A 4.2 mm harness enters the robot's wrist along the bend axis, through a hollow pivot. It must turn with the wrist all the way through, so something fixed to the wrist has to lead it out to the far side.

Datum: the seat inside the wrist, and the bend axis. The seat lies in a 50 mm round recess, and is left bare of anodising for the earth. At its middle the gear's fast hollow shaft, with a 14 mm bore, ends 0.5 mm below it. Two M3 screws, 44 mm apart across the axis, are free for this piece; six more heads, 5.5 mm wide, share their circle at 45° steps. From 25 to 52 mm above the seat the pivot leaves a 33 mm hole, and a cover closes the space at 77 mm.

The harness needs one tie inside the pivot, close to the axis, and a screwed tie mount (M3) beyond it, where it starts a flat coil. The wrist's earth wire also ends here, on an M3 ring. The wrist swings ±120°; only cable pull acts. 200 a year.

Two screws at the bottom, two ties above them and an earth contact: one bent strip serves them all. I cut it from 2 mm galvanised steel by laser and bend it once, with a 2 mm inside radius.

The foot is a 16 mm strip, 49.6 mm long with round ends, so it fits the recess and passes between the other screw heads. Open slots, 3.2 mm wide, take the two screws. A thread beside the axis holds the earth ring; the tip of its screw dips into the shaft's bore, 2.5 mm clear of the wall.

A tongue 10 mm wide rises 73 mm, through the pivot, and ends 4 mm below the cover. It stands a little off the axis, so the harness on its inner face lies almost on it. At 32 mm a waist of 7.6 mm keeps a tie from slipping. At 65 mm a 4.2 mm hole takes a clinch nut for the tie mount.

Reliefs beside the bend stop the sheet from tearing.

CAD program (CadQuery, mm):

```python
"""Wrist cable bracket."""

import cadquery as cq


def pair(x, y):
    return [(x, y), (x, -y)]


SHEET = 2
SHEET_BEND = 2
TONGUE = 10
WAIST = 28
SIZE_14_OUT_CIRCLE = 44
BEARING_6808_D = 52
CLINCH_HOLE = 4.2
WRIST_LEG_X, WRIST_LEG_LONG = 2, 73  # where its bend begins, and how far up it reaches
COIL_TIE, WRIST_EARTH = (61, 0), (-3, 0)  # the tongue reaches through the pivot, and leads the harness along the bend axis
EARTH_SIZE = 3


def panel(length, width, corner, at=(0, 0)):
    return (
        cq.Workplane("XY")
        .center(*at)
        .rect(length, width)
        .extrude(SHEET)
        .edges("|Z")
        .fillet(corner)
    )


def wrist_bracket_plan():
    """The flat sheet, with room for the leg and the reliefs beside its bend cut out."""
    plan = (
        cq.Workplane("XY")
        .circle(BEARING_6808_D / 2 - 1.2)
        .extrude(SHEET)
        .intersect(cq.Workplane("XY").center(-2, 0).rect(16, 60).extrude(SHEET))
        .cut(panel(60, TONGUE + 5, 1, (WRIST_LEG_X + 28, 0)))
    )
    for at in pair(0, SIZE_14_OUT_CIRCLE / 2 + 3.4):
        plan = plan.cut(panel(3.2, 10, 1.5, at))
    return plan


def wrist_leg():
    """A leg bent square, with a hole for a clinch nut and a waist for a cable tie."""
    outer = SHEET_BEND + SHEET
    face = WRIST_LEG_X + outer
    leg = (
        cq.Workplane("XZ")
        .moveTo(WRIST_LEG_X - 4, 0)
        .lineTo(WRIST_LEG_X, 0)
        .tangentArcPoint((face, outer), relative=False)
        .lineTo(face, WRIST_LEG_LONG)
        .lineTo(face - SHEET, WRIST_LEG_LONG)
        .lineTo(face - SHEET, outer)
        .tangentArcPoint((WRIST_LEG_X, SHEET), relative=False)
        .lineTo(WRIST_LEG_X - 4, SHEET)
        .close()
        .extrude(TONGUE / 2, both=True)
        .edges("|X and >Z")
        .fillet(2)
    )
    waist = (
        cq.Workplane("YZ")
        .pushPoints([(y, outer + x) for x, y in pair(WAIST, TONGUE / 2 + 1.3)])
        .circle(2.5)
        .extrude(10)
    )
    tie = (
        cq.Workplane("YZ")
        .center(COIL_TIE[1], outer + COIL_TIE[0])
        .circle(CLINCH_HOLE / 2)
        .extrude(10)
    )
    return leg.cut(waist).cut(tie)


earth = cq.Workplane("XY").center(*WRIST_EARTH).circle(EARTH_SIZE / 2).extrude(SHEET)

result = wrist_bracket_plan().union(wrist_leg()).cut(earth)
```
